Wanted: the wheel that brings torque into the last compound gear of a small servo, 1.8 N m at stall. z = 0 is the lower end of the pinion that it sits on.

That pinion has 11 teeth, module 0.5, 25 degrees, shift +0.4. Where the wheel goes, its teeth are ground down to 6.01 mm across. The wheel is driven at 8.4 mm centre distance by a 13-tooth pinion, module 0.3, 25 degrees, shift +0.5, whose teeth reach from -0.25 to 3.3; the ratio is 13:43.

Another wheel turns just below -0.25, and a gear starts at 3.4. A 4.5 mm shaft stands 9 mm from the axis. The whole servo may have 0.8 degrees of play, and this mesh is the second-last before the output. It runs in grease; 1,500 a year.

At the 6.45 mm pitch radius, 1.8 N m is 280 N. I use nearly all the height, 3.2 mm, which gives about 830 MPa at the root with a form factor of 0.35. That calls for case-hardened 16MnCr5, hobbed, with the faces ground flat.

The 43 teeth have a shift of -0.5 to answer the pinion's +0.5 at the standard centre distance. The tips are then 13.2 mm across and clear the neighbouring shaft by 0.15 mm. The teeth are thinned by only 0.01 mm for backlash, because play here shows at the output.

A plain press fit would have to carry all the torque by friction. Instead the bore is broached with eleven keys that enter the gaps between the pinion's teeth. The 6.0 mm crowns between the keys grip the ground seat with 0.01 mm of interference and centre the wheel. Retaining compound takes up the keys' play.

The part in FreeCAD (millimetres):

```python
"""Fourth gear wheel."""

import math
import FreeCAD as App
import Part
from FreeCAD import Vector

STAGE_4 = (0.3, 13, 43, 0.5)
STAGE_5 = (0.5, 11, 25, 0.4)
PRESSURE_ANGLE, PINION_ADDENDUM, KEY_CLEARANCE = 25, 0.9, 0.04
PINION_BACKLASH = 0.01
LAST_WHEELS_BACKLASH = 0.01


def pinion_of(stage):
    return dict(module=stage[0], teeth=stage[1], shift=stage[3], addendum=PINION_ADDENDUM, backlash=PINION_BACKLASH)


def wheel_of(stage, backlash):
    return dict(module=stage[0], teeth=stage[2], shift=-stage[3], addendum=1, backlash=backlash)


def tip_d(gear):
    return gear["module"] * (gear["teeth"] + 2 * gear["shift"] + 2 * gear["addendum"])


def root_d(gear):
    return gear["module"] * (gear["teeth"] + 2 * gear["shift"] - 2.5)


WHEEL_T = (0.7, 0.7, 1.3, 3.2)


def compound(k, wheel, pinion, seat_d, clock=0):
    """A wheel keyed on a hollow pinion; the pinion is turned by clock degrees in its wheel."""
    return dict(wheel=wheel, pinion=pinion, seat_d=seat_d, clock=clock, wheel_t=WHEEL_T[k])


FOURTH_GEAR = compound(3, wheel_of(STAGE_4, LAST_WHEELS_BACKLASH), pinion_of(STAGE_5), 6)


def polar(radius, angle):
    return Vector(radius * math.cos(angle), radius * math.sin(angle), 0)


def half_tooth(gear, radius):
    """Half the angle that an involute tooth covers at a radius."""
    module, teeth, pressure = gear["module"], gear["teeth"], math.radians(PRESSURE_ANGLE)
    roll = math.acos(min(module * teeth / 2 * math.cos(pressure) / radius, 1))
    thick = module * (math.pi / 2 + 2 * gear["shift"] * math.tan(pressure)) - gear["backlash"]
    return thick / (module * teeth) + math.tan(pressure) - pressure - math.tan(roll) + roll


def gear_outline(gear):
    """Involute spur teeth with rounded roots, the first on +x."""
    teeth, tip, root = gear["teeth"], tip_d(gear) / 2, root_d(gear) / 2
    foot = max(root + gear["module"] / 4, gear["module"] * teeth / 2 * math.cos(math.radians(PRESSURE_ANGLE)))
    radii, pitch, edges = (foot, (foot + tip) / 2, tip), 2 * math.pi / teeth, []
    for k in range(teeth):
        flanks = [[polar(r, k * pitch + side * half_tooth(gear, r)) for r in radii] for side in (-1, 1)]
        edges.append(Part.Arc(*flanks[0]).toShape())
        edges.append(Part.Arc(flanks[0][2], polar(tip, k * pitch), flanks[1][2]).toShape())
        edges.append(Part.Arc(*flanks[1][::-1]).toShape())
        edges.append(Part.Arc(flanks[1][0], polar(root, (k + 0.5) * pitch), polar(foot, (k + 1) * pitch - half_tooth(gear, foot))).toShape())
    return Part.Face(Part.Wire(edges))


def keyed_bore(gear):
    """Outline of a wheel's broached bore: it grips the pinion's shortened teeth, with a key in each gap."""
    pinion, clock = gear["pinion"], math.radians(gear["clock"])
    outer, root, pitch = gear["seat_d"] / 2, root_d(pinion) / 2, 2 * math.pi / pinion["teeth"]
    inner = root + 0.6 * pinion["module"]
    flank = [(root + KEY_CLEARANCE, 0.42 * pitch), (inner, half_tooth(pinion, inner) + 0.01 / inner), (outer, half_tooth(pinion, outer) + 0.03 / outer)]
    edges = []
    for k in range(pinion["teeth"]):
        middle = clock + k * pitch
        rise = [polar(r, middle - a) for r, a in flank]
        fall = [polar(r, middle + a) for r, a in flank[::-1]]
        fall.append(polar(flank[0][0], middle + pitch - flank[0][1]))
        edges += [Part.LineSegment(p, q).toShape() for p, q in zip(rise, rise[1:])]
        edges.append(Part.Arc(rise[-1], polar(outer, middle), fall[0]).toShape())
        edges += [Part.LineSegment(p, q).toShape() for p, q in zip(fall, fall[1:])]
    return Part.Face(Part.Wire(edges))


gear = FOURTH_GEAR

height = Vector(0, 0, gear["wheel_t"])
wheel = gear_outline(gear["wheel"]).extrude(height)
wheel = wheel.cut(keyed_bore(gear).extrude(height))

result = wheel
Part.show(result)
```
